Three cutting heads of a mower rest on one edge, and turning a shaft raises that edge to set the height of cut. This job is the part between shaft and edge, 300 a year.

Use the shaft's axis and the mower's centre plane as datum. The shaft is 19.05 mm in diameter and 480 mm long. It has cross holes for M5 bolts at y = -220, -140, -60, 60, 163 and 183 mm. It can turn through 40° at most.

The heads' arms lie at y = -212, 0 and 212 mm and are 30 mm wide at their ends. Their undersides must be held anywhere from 22 mm below the axis to 21 mm above it. At the lowest setting they reach back to 59 mm ahead of the axis. A nylon bead of 5 mm radius will be pushed on to the working edge.

Bearing blocks 19 mm wide stand at y = ±106 mm and extend 25 mm ahead of and behind the axis. Nothing else stops the shaft from sliding sideways. Allow 65 N per arm.

The edge has to rise 43 mm within 40° of turn, which needs a radius of at least 43/(2 × sin 20°) = 63 mm. I set the edge 70 mm ahead of the axis; the turn is then about 35°, and the edge lies under the arms at every setting.

A flat plate of 3.04 mm 5052 aluminium is enough, laser-cut and bolted under the shaft through all six cross holes. It runs the shaft's full length, so one straight edge serves all three heads.

Two notches clear the bearing blocks. They are 20 mm wide, 0.5 mm more than the block on each side, so they also keep the shaft from sliding. They reach 36 mm ahead of the axis, which leaves 34 mm of plate in front to join the three sections.

An outer arm bends its section with 65 × 70 = 4,550 N·mm. Across 113 mm of net width at the bolts that is 26 MPa.

CAD program (CadQuery, mm):

```python
"""Stop plate. X points ahead and Z up; the origin is on the plate's underside, 12.6 mm below the shaft's axis, in the mower's centre plane."""

import cadquery as cq

THICK = 3.04
CLEAR = {3: 3.4, 4: 4.5, 5: 5.5, 6: 6.6, 8: 9, 12: 12.5}
RAIL_Y = 106
SHAFT_HALF = 240
STOP_REACH = 70
STOP_BOLT_YS = (-220, -140, -60, 60)
LEVER_BOLT_YS = (163, 183)
PIVOT_BLOCK = (50, 19, 54)
SHAFT_BOLT_YS = STOP_BOLT_YS + LEVER_BOLT_YS

# the notches keep the shaft between its blocks
notches = (
    cq.Workplane("XY")
    .pushPoints([(0, -RAIL_Y), (0, RAIL_Y)])
    .rect(PIVOT_BLOCK[0] + 22, PIVOT_BLOCK[1] + 1)
    .extrude(THICK)
    .edges("|Z")
    .fillet(2)
)

plate = (
    cq.Workplane("XY", origin=(-10, 0, 0))
    .box(STOP_REACH + 10, 2 * SHAFT_HALF, THICK, centered=(False, True, False))
    .edges("|Z")
    .fillet(3)
    .cut(notches)
    .faces(">Z")
    .workplane(origin=(0, 0, 0))
    .pushPoints([(0, y) for y in SHAFT_BOLT_YS])
    .hole(CLEAR[5])
)

result = plate
```
